- Free-running support roller under the nose and tail of a pool cleaning robot.
- Datum: the roller's axis, at mid length.
- Runs on a fixed 5 mm stainless pin, 21.5 mm above the floor.
- Sits alone between cheeks 22.8 mm apart at the nose, and in a pair between cheeks 45.1 mm apart at the tail.
- The housing above is 24 mm from the axis in both places.
- Travels at about 0.2 m/s in either direction; the nose roller, which doesn't steer, is also dragged sideways in curves, and the tail pair while its steering fork swings over.
- Worst load: 65 N on one roller, when the robot is set down full of water.
- Works in chlorinated or salt water with sand, ungreased, and must not mark a liner.
- 150,000 a year.

Acetal runs on stainless steel with only water between them, so the roller needs no bush. The bore is 5.3 mm at the middle and opens slightly toward both ends; the 0.3 mm of play lets sand through. At 65 N the pressure on the pin is 65/(5 × 22) = 0.6 MPa.

The axle's height fixes the 43 mm diameter, which leaves 2.5 mm to the housing. The tread is crowned and falls away to both sides, so no edge presses into a liner or catches when the roller is dragged sideways.

A solid roller would be a thick lump that sinks and cools slowly. Pockets from both faces leave a 2.5 mm web, six spokes a side, a rim and a hub. The hub is 22 mm long, stands proud of the rim and takes the rubbing on the cheeks. Both halves are alike, so the mould parts in the middle of the web and needs no slides. Its parting line runs round the crown of the tread, just where the roller bears on a liner, so flash and any step there must stay under 0.05 mm.

The model, in build123d:

```python
"""Roller. About z, its middle at the origin."""

import math
from build123d import *

WALL, RIB = 2.5, 1.6
DRAFT = 1.0
PLAY = 0.3  # between mouldings, wide enough to pass sand
PRESS = 0.1
LEAD_IN = 0.4
ROLLER_R = 21.5
ROLLER_WIDTH = 19
ROLLER_SPOKES = 6
ROLLER_RIM, ROLLER_HUB, ROLLER_LENGTH, ROLLER_PIN, ROLLER_ROUND = (17.6, 7.2), 9, 22, 5, 1  # inner radius and half width of the rim


def slope(degrees):
    return math.tan(math.radians(degrees))


def rect(x0, x1, y0, y1, r=0):
    return [(x0, y0, r), (x1, y0, r), (x1, y1, r), (x0, y1, r)]


def outline(corners, z=0, inset=0):
    """A closed wire through anticlockwise corners (x, y, radius), moved in by inset."""
    points, turns = [Vector(c[0], c[1], z) for c in corners], []
    for k, corner in enumerate(corners):
        come, go = (points[k] - points[k - 1]).normalized(), (points[(k + 1) % len(points)] - points[k]).normalized()
        bend = math.atan2(come.cross(go).Z, come.dot(go))
        inward = Vector(0, 0, 1).cross(come + go).normalized()
        tip = points[k] + inward * (inset / math.cos(bend / 2))
        r = max(corner[2] - inset * math.copysign(1, bend), LEAD_IN) if corner[2:] and corner[2] else 0
        reach = r * abs(math.tan(bend / 2))
        turns.append((tip - come * reach, tip + inward * math.copysign(r / math.cos(bend / 2) - r, bend), tip + go * reach, r))
    edges = []
    for (a, middle, b, r), following in zip(turns, turns[1:] + turns[:1]):
        edges += [*([Edge.make_three_point_arc(a, middle, b)] if r else []), Edge.make_line(b, following[0])]
    return Wire(edges)


def block(corners, z0, z1, draft=DRAFT, inset=0):
    """An outline at z0, drawn up or down to z1; it narrows on the way by the draft."""
    return Solid.make_loft([outline(corners, z0, inset), outline(corners, z1, inset + abs(z1 - z0) * slope(draft))], ruled=True)


(rim, half), hub, end = ROLLER_RIM, ROLLER_HUB / 2, ROLLER_LENGTH / 2
spoke = block(rect(0, ROLLER_R, -RIB * 0.7, RIB * 0.7), 0, ROLLER_WIDTH, DRAFT)
# the pockets between hub, rim and spokes
with BuildPart() as pockets:
    with BuildSketch(Plane.XZ):
        Polygon((hub + 4 * PRESS, WALL / 2), (rim, WALL / 2), (rim + PLAY, end), (hub + 2 * PRESS, end), align=None)
    revolve(axis=Axis.Z)
    with PolarLocations(0, ROLLER_SPOKES):
        add(spoke, mode=Mode.SUBTRACT)
    fillet([edge for edge in pockets.edges() if (edge @ 0.5).Z < end - PLAY], ROLLER_ROUND)
with BuildPart() as roller:
    with BuildSketch(Plane.XZ):
        with BuildLine():
            bore = ROLLER_PIN / 2 + PLAY / 2
            TangentArc((ROLLER_R, 0), (rim + 1, half), tangent=(0, 1))
            Line((rim + 1, half), (rim - PRESS, half))
            ThreePointArc((rim - PRESS, half), ((hub + rim) / 2 + 1, ROLLER_WIDTH / 2 - PLAY), (hub, ROLLER_WIDTH / 2))
            Polyline((hub, ROLLER_WIDTH / 2), (hub - PRESS / 2, end), (bore + LEAD_IN, end), (bore + PRESS, end - LEAD_IN), (bore, 0), (ROLLER_R, 0))
        make_face()
    revolve(axis=Axis.Z)
    add(pockets.part, mode=Mode.SUBTRACT)
    mirror(about=Plane.XY)

result = roller.part
```
